- At the top of a stacker's moving mast, a plastic cable chain has to turn from its standing run into its hanging run. This part guides it round.
- The chain is 40 mm wide and 13 mm high. Its two runs hang 90 mm apart, centre to centre.
- Datum: the face of the steel lug that carries the axle. The chain's middle is 26 mm from it.
- A double-row ball bearing, 30 x 62 x 24 mm, sits on the axle from 6 to 30 mm and is held there by its inner ring. The axle's shoulder behind it is 37 mm across.
- A fixed plate lies 60 mm above the axle's centre.
- Chain and lead weigh about 3 kg, so the load is some 30 N; turning is slow.
- Dry, indoors, 200 a year.

The 90 mm between the runs fixes the chain's centre line at a 45 mm radius. Half the chain's height less gives a tread of 38.5 mm radius. Flanges reach 49 mm and guide most of the chain's side, and still pass 11 mm under the plate. They stand 42 mm apart, so the chain has 1 mm of play on each side.

All working faces are round about one axis, so it is turned from C45 bar, with groove and bearing seat cut in one set-up to run true. At 200 a year a mould for a plastic wheel isn't worth making, and 30 N asks nothing of the steel.

The seat is a light press fit on the 62 mm bearing. A lip with a 56 mm bore stops the outer ring at 6 mm and clears the axle's shoulder. The body starts 2 mm from the lug. The chain runs 8 mm off the bearing's middle, which a double-row bearing takes easily at this load.

The model, in FreeCAD:

```python
"""Track pulley."""

import FreeCAD as App
import Part
from FreeCAD import Vector


def turned(section):
    """Revolves a section of corners (radius, z) about the z axis."""
    points = [Vector(r, 0, z) for r, z in section]
    face = Part.Face(Part.makePolygon(points + points[:1]))
    return face.revolve(Vector(0, 0, 0), Vector(0, 0, 1), 360)


TIGHT = 0.012  # off the radius of a bearing's seat, N7
PULLEY_R = 45
TRACK_W = 40
TRACK_H = 13
PULLEY_BEARING = (30, 62, 24)
PULLEY_SEAT = PULLEY_BEARING[1] / 2 - TIGHT

tread, rim = PULLEY_R - TRACK_H / 2, PULLEY_R + 4
result = turned([
    (28, 2), (rim, 2), (rim, 5), (tread, 5),
    (tread, TRACK_W + 7), (rim, TRACK_W + 7), (rim, TRACK_W + 10),
    (31.5, TRACK_W + 10), (PULLEY_SEAT, TRACK_W + 9.5), (PULLEY_SEAT, 6), (28, 6),
])
Part.show(result)
```
